This is the wheel-side half of a small gearmotor's case. Datum: the axle at the joint face, x toward the motor, z toward the wheel.

- Output shaft: 5.4 mm at z 9.7, thickening 0.6° a side inward. The wheel hub starts at z 9.7.
- Gear on the shaft: 18.9 across, outer face at z 1.8, needs holding down.
- Gear pin: 1.5 mm, at x 11.25, ending at z 8.4.
- Crown gear on the pin: 16.5 across, back at z 4.5, hub to z 5.0. The motor pinion pushes it outward.
- Motor: 20 across, 15 over flats, front at x 26, with a nose 6.15 across standing 1.6 out from it. A strap with windows 5.3 wide, x 31 to 36.2, hooks on at z 8.6.
- M3 bolts at (20.6, ±8.75), 1.9 mm tapping screws at (23.1, ±4.9), 1.5 mm pegs 2 high at (-8.6, ±8.6).

The wheel puts 2 N on the shaft at z 25.5, 10 N in bumps. Indoor use, greased, 80,000 a year.

A greased bearing, gear supports and a motor neck in one piece, 80,000 times a year, means injection moulding. ABS is tough and holds its size. Walls are 1.2 mm, about 1 mm round the motor and 0.9 mm outside the bolt holes, with 0.6° of draft.

The shaft bore follows the shaft's taper with 0.2 mm of play. Its boss runs down to z 1.9 and holds the gear on the shaft with 0.1 mm of float. Below z 5.1 the boss is cut away to a C, because the crown gear passes there.

A 3 mm wide pad reaches to z 4.6, 0.1 mm behind the crown's rim, so the pinion can't tip the crown out of mesh. A second boss, at z 5.1, takes the crown's hub.

The case is 8.7 deep, and a 4 mm pip outside closes the pin's hole. Solid corners carry the bolts, screws and peg holes. The screw heads sit in recesses. A ramped lug on the neck holds the strap.

The model, in FreeCAD:

```python
"""Outer case."""

import FreeCAD as App
import Part
from FreeCAD import Vector
from math import degrees, radians, sqrt, tan

DRAFT = 0.6
WALL = 1.2
M3_CLEAR = 3.2
CASE_HALF, CASE_END, CASE_NOSE_R = 11.3, 25.8, 4
OUTER_DEPTH = 8.7
NECK_END, NECK_R, NECK_FLAT = 37.3, 11.2, 8.6
LUG_X, LUG_L, LUG_W, LUG_H = 31, 4.6, 4.8, 0.9
PIP_D, PIP_H = 4, 1.8
BOLT_X, BOLT_PITCH = 20.6, 17.5  # TT gearmotor mounting holes
BOLTS = [(BOLT_X, s * BOLT_PITCH / 2) for s in (1, -1)]
CASE_SCREWS, CASE_SCREW_SEAT = [(23.1, s * 4.9) for s in (1, -1)], 7.1
PEGS = [(-8.6, s * 8.6) for s in (1, -1)]
PEG_D = 1.5
MOTOR_X = 26
CENTRES = 11.25
RUN, FLOAT = 0.2, 0.1  # play across a journal, and along it
PIN_D, PIN_L, PIN_FOOT, PIN_FLOAT = 1.5, 18, -9.6, 0.3
THRUST_OUT = 5.1
SECOND_FACE = (-0.3, 1.8)
CROWN_ROOT = 3.3
CROWN_RING = (7.3, 8.2)
CROWN_BACK, CROWN_PAD_W = CROWN_ROOT + WALL, 3
SHAFT_D = 5.4
SHAFT_OUT = 9
FLAT_L = 8
LEAD_IN = 0.3
CAN_D = 20
CAN_FLATS = 15
NOSE_D = 6.15
NOSE_L = 1.6


def pillar(d, z0, z1, at=((0, 0),), draft=0):
    """Round bosses or holes, d across at z0, narrowing toward z1 by the draft."""
    h = abs(z1 - z0)
    feet = [Vector(x, y, min(z0, z1)) for x, y in at]
    if not draft:
        return [Part.makeCylinder(d / 2, h, foot) for foot in feet]
    radii = (d / 2, d / 2 - h * tan(radians(draft)))[::1 if z1 > z0 else -1]
    return [Part.makeCone(radii[0], radii[1], h, foot) for foot in feet]


def lead_in(d, z, way, at=((0, 0),)):
    """A 45 degree chamfer at the mouth of bores that run from z in this direction."""
    return pillar(d + 2 * LEAD_IN, z, z + way * 2 * LEAD_IN, at, 45)


def rib(x0, x1, y0, y1, z0, z1, draft=DRAFT):
    """A moulded rib or pocket with these sizes at z0, narrowing toward z1."""
    lean = abs(z1 - z0) * tan(radians(draft))
    low, high = (0, lean) if z1 > z0 else (lean, 0)
    wedge = Part.makeWedge(
        x0 + low, min(z0, z1), -y1 + low, -y1 + high, x0 + high,
        x1 - low, max(z0, z1), -y0 - low, -y0 - high, x1 - high)
    return wedge.rotated(Vector(0, 0, 0), Vector(1, 0, 0), 90)


def both_sides(points):
    """A closed outline from its half above the x axis."""
    return [(x, -y) for x, y in points] + points[::-1]


def flatted(d, flats, x, length):
    """A round bar along x with two flats, which face along z."""
    bar = Part.makeCylinder(d / 2, length, Vector(x, 0, 0), Vector(1, 0, 0))
    return bar.common(Part.makeBox(length, 2 * d, flats, Vector(x, -d, -flats / 2)))


def case_plan(z, inset):
    """The outline of the case at z, drawn in by the inset."""
    c, r = CASE_HALF - CASE_NOSE_R, CASE_NOSE_R - inset
    w, end, m = c + r, CASE_END - inset, c + r / sqrt(2)
    a, b, p, q, s, t = [Vector(x, y, z) for x, y in
                        [(end, -w), (end, w), (-c, w), (-w, c), (-w, -c), (-c, -w)]]
    return Part.Wire([
        Part.makeLine(a, b),
        Part.makeLine(b, p),
        Part.Arc(p, Vector(-m, m, z), q).toShape(),
        Part.makeLine(q, s),
        Part.Arc(s, Vector(-m, -m, z), t).toShape(),
        Part.makeLine(t, a),
    ])


def room(points, height):
    """A pocket with this anticlockwise outline at z = 0, narrowing upward by the draft.

    Where the wall juts into the pocket, its corner is a cone that grows from a point.
    """
    lean, up = height * tan(radians(DRAFT)), Vector(0, 0, height)
    base = [Vector(x, y, 0) for x, y in points]
    n = len(base)
    inward = []
    for i in range(n):
        d = base[(i + 1) % n] - base[i]
        inward.append(Vector(-d.y, d.x, 0).normalize())

    faces = [Part.Face(Part.makePolygon(base + [base[0]]))]
    corners, arcs = [], []
    for i, p in enumerate(base):
        a, b = inward[i - 1], inward[i]
        if a.cross(b).z > 0:
            corner = p + up + (a + b) * (lean / (1 + a.dot(b)))
            corners.append((corner, corner))
            arcs.append(None)
        else:
            start, end = p + up + a * lean, p + up + b * lean
            middle = p + up + (a + b).normalize() * lean
            corners.append((start, end))
            arcs.append(Part.Arc(start, middle, end).toShape())
            faces.append(Part.makeLine(p, end).revolve(p, Vector(0, 0, 1), degrees(a.getAngle(b))))

    rim = []
    for i in range(n):
        j = (i + 1) % n
        start, end = corners[i][1], corners[j][0]
        if arcs[i]:
            rim.append(arcs[i])
        rim.append(Part.makeLine(start, end))
        faces.append(Part.Face(Part.makePolygon([base[i], base[j], end, start, base[i]])))
    faces.append(Part.Face(Part.Wire(rim)))
    return Part.makeSolid(Part.makeShell(faces))


def case_half(depth, thrust_z):
    """What both halves share; the joint face is z = 0 and the half rises from it."""
    inside, floor = CASE_HALF - WALL, depth - WALL

    neck_room = flatted(CAN_D + RUN, CAN_FLATS + RUN, CASE_END - 1, NECK_END)
    neck_room = neck_room.common(rib(MOTOR_X - 0.1, 2 * NECK_END, -CAN_D, CAN_D, 0, NECK_FLAT))

    neck = flatted(2 * NECK_R, 2 * NECK_FLAT, CASE_END - 1, NECK_END)
    neck = neck.common(rib(0, NECK_END, -CAN_D, CAN_D, 0, NECK_FLAT + 1))
    lug = [(LUG_X, NECK_FLAT), (LUG_X + LUG_L, NECK_FLAT), (LUG_X + LUG_L, NECK_FLAT + 0.2),
           (LUG_X + 1.5, NECK_FLAT + LUG_H), (LUG_X, NECK_FLAT + LUG_H)]
    lug = Part.makePolygon([Vector(x, -LUG_W / 2, z) for x, z in lug + lug[:1]])
    neck = neck.fuse(Part.Face(lug).extrude(Vector(0, LUG_W, 0)))

    half = Part.makeLoft([case_plan(0, 0), case_plan(depth, depth * tan(radians(DRAFT)))], True, True)
    half = half.makeFillet(0.5, [e for e in half.Edges
                                 if e.CenterOfMass.z > depth - 0.01 and e.CenterOfMass.x < CASE_END - 1])
    half = half.fuse(neck).removeSplitter()
    half = half.cut(neck_room)
    # gear room: it leaves solid corners for the pegs, the bolts and the screws
    half = half.cut(room(both_sides([
        (-inside, 4.4), (-4.4, inside), (BOLT_X - 2.7, inside), (BOLT_X - 2.7, 7),
        (BOLT_X, 3.5), (BOLT_X, 1.9), (CASE_END - WALL, 1.9)]), floor))
    nose_l = NOSE_L + 1.2
    half = half.cut(Part.makeCylinder(NOSE_D / 2 + 0.05, nose_l,
                                      Vector(MOTOR_X - 0.4 + nose_l / 2, 0, 0), Vector(-1, 0, 0)))
    half = half.fuse(pillar(SHAFT_D + 2.8, floor, thrust_z, draft=DRAFT)
                     + pillar(PIN_D + 2, floor, thrust_z, [(CENTRES, 0)], DRAFT))
    half = half.cut(pillar(M3_CLEAR + 0.1, 0, depth, BOLTS, DRAFT))
    return half.removeSplitter()


def journal(z):
    """The bore that runs on the output shaft at z; the shaft thickens by its draft toward the gear."""
    return SHAFT_D + RUN + 2 * (OUTER_DEPTH + SHAFT_OUT - FLAT_L - z) * tan(radians(DRAFT))


case = case_half(OUTER_DEPTH, THRUST_OUT)
# the bearing boss runs on as a C, past the crown gear, to hold the second gear down
case = case.fuse(pillar(SHAFT_D + 2.6, THRUST_OUT, SECOND_FACE[1] + FLOAT, draft=DRAFT))
case = case.cut(rib(1.5, SHAFT_D + 1, -SHAFT_D, SHAFT_D, 0, THRUST_OUT)).removeSplitter()
# a pad behind the crown gear's rim holds it in mesh with the motor pinion
case = case.fuse(rib(CENTRES + CROWN_RING[1] - WALL, CENTRES + CROWN_RING[1],
                     -CROWN_PAD_W / 2, CROWN_PAD_W / 2, OUTER_DEPTH - WALL, CROWN_BACK + FLOAT))
case = case.cut(pillar(journal(0), 0, OUTER_DEPTH, draft=DRAFT))
case = case.fuse(pillar(PIP_D, OUTER_DEPTH, OUTER_DEPTH + PIP_H, [(CENTRES, 0)], 3)).removeSplitter()
case = case.makeFillet(0.7, [e for e in case.Edges if e.CenterOfMass.z > OUTER_DEPTH + PIP_H - 0.01])
case = case.cut(pillar(PIN_D + 0.05, 0, PIN_FOOT + PIN_L + PIN_FLOAT, [(CENTRES, 0)]))
case = case.cut(pillar(2.15, 0, OUTER_DEPTH, CASE_SCREWS, DRAFT))
case = case.cut(pillar(3.8, OUTER_DEPTH, CASE_SCREW_SEAT, CASE_SCREWS, DRAFT))
case = case.cut(pillar(PEG_D + 0.1, 0, OUTER_DEPTH - 2, PEGS, DRAFT))
case = case.cut(lead_in(PEG_D + 0.1, 0, 1, PEGS))
case = case.cut(lead_in(PIN_D + 0.05, THRUST_OUT, 1, [(CENTRES, 0)]))
case = case.cut(lead_in(journal(0), SECOND_FACE[1] + FLOAT, 1))

result = case.removeSplitter()
Part.show(result)
```
